This beam runs across a tracked vehicle and joins its two track frames under the deck. Heights are from the floor, widths from the vehicle's middle.

The track frames' tops are at 232 mm, centred at 795 mm to each side. A 9.5 mm pad, 190 mm wide, lies on each, under the beam. The deck's underside is at 317.7 mm; the deck is 9.5 mm plate, welded to the beam, and reaches 460 mm to each side. Above the track frames the belts' lugs pass at 345 mm. Lengthwise tubes, 76.2 mm square, butt against the beam's front and back. Nothing may stand out beyond 935 mm.

Allow for 28 kN upward at the middle of each track frame, balanced by the load on the deck, and for twist when one track meets a bump. It works indoors. Quantity: 12 a year.

Between pad and deck there are 76.2 mm, so the height is settled and strength must come from width and wall. I choose rectangular hollow section, 101.6 x 76.2 x 6.35 mm in S355. A closed section also resists the twist, which an open channel of this height would do poorly.

At the deck's edge the beam is on its own: 28 kN x 335 mm = 9.4 kN m. With a section modulus of about 46,000 mm³ that makes some 200 MPa, against a yield of 355. Further in, the moment still grows: with the load spread evenly over the deck it reaches 28 kN x (795 - 230) mm = 15.8 kN m at the middle, which is the critical place. There the deck helps. With a 300 mm wide strip of it, and less the vent, the section modulus at the underside is about 59,000 mm³, which makes some 270 MPa, still under the yield.

The tube is sawn to 1,828 mm. It passes the pads' outer edges at 890 mm by 24 mm and leaves room for end caps inside the width limit. Since it is closed by welding, an 8 mm vent goes into the underside at mid length. The sawn ends get a 0.4 mm chamfer.

CAD program (build123d, mm):

```python
"""Cross tube. Z runs across the vehicle and Y up; the origin is the tube's middle, 279.6 above the floor."""

from build123d import *

EDGE_BREAK = 0.4  # ground on the cut edges that a hand meets; small pieces are tumbled instead
TUBE = 76.2
TUBE_WIDE = 101.6
TUBE_WALL = 6.35
VENT = 8  # in closed tubes
CROSS_HALF = 914
X = Vector(1, 0, 0)
Y = Vector(0, 1, 0)
FOOTED = (Align.CENTER, Align.CENTER, Align.MIN)
CUT = Mode.SUBTRACT


def aim(point, way):
    """A place whose z points along way."""
    way = Vector(way).normalized()
    return Plane(Vector(point), x_dir=Y if abs(way.X) > 0.9 else X, z_dir=way).location


def boss(points, way, d, length, mode=Mode.ADD):
    with Locations(*[aim(p, way) for p in points]):
        Cylinder(d / 2, length, align=FOOTED, mode=mode)


def bore(points, way, d, depth):
    boss(points, way, d, depth, CUT)


def break_edges(plate, shoulders=(), ends=()):
    """Chamfers a plate's outline and openings, and the ends of a folded sheet."""
    rims = [edge for face in plate.faces().filter_by(Axis.Z) for edge in face.edges() if not edge.is_closed]
    rims += [edge for end in ends for edge in plate.edges().filter_by(Axis.Z).sort_by_distance((*end, 0))[:2]]
    chamfer([edge for edge in rims if round(edge.center().X, 2) not in shoulders], EDGE_BREAK)


def tube(w, h, wall, length):
    """Rectangular tube along Z, about its middle."""
    with BuildPart() as p:
        with BuildSketch():
            RectangleRounded(w, h, 1.5 * wall)
            RectangleRounded(w - 2 * wall, h - 2 * wall, 0.5 * wall, mode=CUT)
        extrude(amount=length / 2, both=True)
    return p.part


with BuildPart() as p:
    add(tube(TUBE_WIDE, TUBE, TUBE_WALL, 2 * CROSS_HALF))
    break_edges(p)
    bore([(0, -TUBE / 2, 0)], Y, VENT, TUBE_WALL + 1)

result = p.part
```
